Two arms carry the sprung drive wheels of a 200 kg robot. Please design the shaft that joins them, so that the wheels rise and fall together and the body does not roll.

Take the robot's centreline as datum. The arms are 12 mm steel plates, fixed to the shaft with their inner faces 254 mm out on each side. Two brackets of 12 mm steel, welded to the chassis, hold the shaft's ends; their inner faces are 286 mm out, and each has a bush flange 1.5 mm thick on that face. The pivots are 16 mm shoulder screws, with a shoulder 16 mm long and 18 mm of M12 thread, screwed into the shaft from outside.

When one tyre carries its load alone, the shaft sees 53 N m of torque. A tyre works at an effective lever of 98 mm and may lag the other by 2 mm at most. Each arm also pulls with up to 1.4 kN. We build 300 robots a year.

Stiffness decides the diameter. Over the 508 mm between the arms, 53 N m twists a 25 mm steel bar by 0.0089 rad, which is 0.9 mm at the tyre. A 20 mm bar would give 2.1 mm and miss the limit.

Strength follows with ease. The torque makes 17 MPa of shear. An arm's 1.4 kN acts 32 mm from the middle of its bracket and makes 29 MPa of bending. Plain S235 is enough, and it welds well to the arms.

The bar is bright drawn, so its outside needs no turning. It is sawn over length, and its ends are faced square, as they seat the screws' shoulders and run on shim rings or the bush flanges. The length is 566.5 mm: 572 mm between brackets, less two flanges of 1.5 mm, and at each end 0.25 mm of end play and 1 mm for the spread of the welding. Both ends are tapped M12, 21 mm deep, for the 18 mm threads. It is powder coated after the arms are welded on, with the threads and end faces masked.

Welding can leave each bracket 1 mm too near the centreline. A shaft of 568.5 mm, with room for the end play alone, would then be 1.5 mm too long to go in. This one still goes in, with its 0.25 mm at each end. Where a bracket stands farther out, shim rings of 16 mm bore on the screw's shoulder bring the end play back to 0.25 mm: 1 mm of them if the bracket stands true, and up to 2 mm in all at each end. The screws' shoulders are still long enough if a bracket stands 1 mm too far out.

CAD program (build123d, mm):

```python
"""Cross shaft."""

from build123d import *

ON_BASE = (Align.CENTER, Align.CENTER, Align.MIN)
CUT = Mode.SUBTRACT


def both(value):
    return -value, value


HERE, FLIP = Location(), Rot(180, 0, 0)
PLATE_THICK = 8
WEB_X = 290
ARM_PLATE = 12
CROSS_SHAFT_D = 25
END_PLAY = 0.25
LUG_SPREAD = 1  # welding may leave each bracket so far in or out; shim rings fill what is left
PIVOT_LUG_X = WEB_X + PLATE_THICK - ARM_PLATE
PIVOT_END = (12, 18)
PIVOT_THREAD = 21
BUSH_FLANGE = 1.5


def rod(d, z0, z1, places=(HERE,), mode=Mode.ADD):
    """A cylinder along the z of each place."""
    with Locations(*(place * Pos(0, 0, min(z0, z1)) for place in places)):
        Cylinder(d / 2, abs(z1 - z0), align=ON_BASE, mode=mode)


def holes(places, d, depth, above=0.5):
    """Holes that run down the -z of each place, as a screw does."""
    rod(d, -depth, above, places, CUT)


SHAFT_HALF = PIVOT_LUG_X - BUSH_FLANGE - END_PLAY - LUG_SPREAD

with BuildPart() as shaft:
    rod(CROSS_SHAFT_D, *both(SHAFT_HALF))
    holes([Pos(0, 0, SHAFT_HALF), Pos(0, 0, -SHAFT_HALF) * FLIP], PIVOT_END[0], PIVOT_THREAD)

result = shaft.part
```
